A leg trainer has a fold-up seat that lies on the floor in use, and the seat needs a stiff base under its foam pad. The pad is 454 × 336 mm, with its near edge 30 mm from the hinge axis, and it should hide the base's edges. A 5 mm steel hinge leaf lies between base and pad. Its underside is 14 mm below the hinge axis, while the floor is 20.5 mm below. The leaf has four M5 threads, 63 and 99 mm from the axis, in two rows 14 mm to the near side and 77 mm to the far side of the middle. A sitting patient puts 2,000 N on the pad; folding lifts only the seat's own weight, but against about 10 N m of friction in the hinge. Nothing may stick out underneath and scratch the ward's floor, which is mopped daily. We build 1,500 seats a year.

Since the base lies on the floor, 2,000 N goes straight through it in compression and hardly bends it. What remains is to hold the pad flat when the seat is lifted, and birch plywood does that with little weight. The hinge's friction asks 10 / 0.484 = 21 N at the pad's far edge, which puts some 4 MPa of bending into the board at the outer screws, less than a fifth of its strength.

The 6.5 mm between floor and leaf sets the thickness. The outline is 430 × 312 mm, which leaves a 12 mm rim of foam all round to hide the edges, with 10 mm corner radii.

Four screws come up from below into the leaf. Their 5.5 mm holes are countersunk to 11.2 mm, so the heads stay flush and 3.6 mm of wood remains under each cone. The board is routed on a vacuum table with its underside up, which gives outline and countersinks in one set-up. It still needs a coat of varnish against the wet floor.

The model, in OpenSCAD:

```openscad
// Seat board, as it lies in use: its underside is on the floor at z = 0, and y runs from the middle to the far side.
//
// The hinge axis is at x = 45, z = 20.5, and x runs from it toward the pad.

$fn = 96;

PAD_X = 75;
PAD_SIZE = [454, 336, 35];
PAD_RIM = 12;
SEAT_BOARD_T = 6.5;
SEAT_BOARD_CORNER = 10;
SEAT_BOARD_HOLE = 5.5;
SEAT_BOARD_SINK = 11.2;
LEAF_ARMS = [-14, 77];
LEAF_SCREWS = [for (x = [108, 144], y = LEAF_ARMS) [x, y]];
PAD_MIDDLE = PAD_X + PAD_SIZE[0] / 2;
SEAT_BOARD = [PAD_SIZE[0] - 2 * PAD_RIM, PAD_SIZE[1] - 2 * PAD_RIM];
eps = 0.01;

module rounded_rectangle(size, r) {
    offset(r = r)
        square([size[0] - 2 * r, size[1] - 2 * r], center = true);
}

// Screw hole with a 90 degree countersink in the underside
module screw_hole() {
    translate([0, 0, -eps]) {
        cylinder(h = SEAT_BOARD_T + 2 * eps, d = SEAT_BOARD_HOLE);
        cylinder(h = SEAT_BOARD_SINK / 2 + eps, r1 = SEAT_BOARD_SINK / 2 + eps, r2 = 0);
    }
}

difference() {
    translate([PAD_MIDDLE, 0, 0])
        linear_extrude(height = SEAT_BOARD_T)
            rounded_rectangle(SEAT_BOARD, SEAT_BOARD_CORNER);
    for (p = LEAF_SCREWS)
        translate([p[0], p[1], 0])
            screw_hole();
}
```
